Two 40 mm fans blow a drone's cooling air out through an opening in its plastic belly. This part guards that opening.

- Opening: 32 × 72 mm with 6 mm corner radii, in a flat, sloping floor. The part lies on the floor's inner side.
- An air duct stands round it on the same floor and leaves 45 × 85 mm, centred on the opening.
- Fingers and gravel over 3 mm must stay out.
- At least half of the opening's area must stay free for the air.
- Outdoors, in rain and in the rotors' wash.
- 100 a year.

A flat guard with many openings is a laser job. I use 0.8 mm 5052 sheet, which stands the weather, and anodise it.

The outline is 44 × 84 mm, so a 6 mm border laps the floor all round for bonding and still drops into the duct's 45 × 85.

Sixteen slots, 2.6 mm wide and 34 mm long, lie in two rows of eight at 4 mm pitch. The width keeps 3 mm gravel out. Together they open about 1,390 mm², or 60% of the 32 × 72 opening. The bars between them are 1.4 mm wide. A 2 mm bridge across the middle halves their length, so that they don't bend under a finger.

The part in CadQuery (millimetres):

```python
"""Outlet screen."""

import cadquery as cq

OUTLET = (171, 203, 72)
SCREEN_LAP = 6
SCREEN_T = 0.8
SHELL_CORNER = 6


def screen(size):
    x0, x1, width = size
    return (
        cq.Workplane("XY")
        .rect(x1 - x0 + 2 * SCREEN_LAP, width + 2 * SCREEN_LAP)
        .extrude(SCREEN_T)
        .edges("|Z")
        .fillet(SHELL_CORNER)
        .workplane(origin=(0, 0, 0))
        .rarray(4, width / 2, int((x1 - x0) / 4), 2)
        .slot2D(width / 2 - 2, 2.6, 90)
        .cutThruAll()
    )


size = OUTLET

result = screen(size)
```
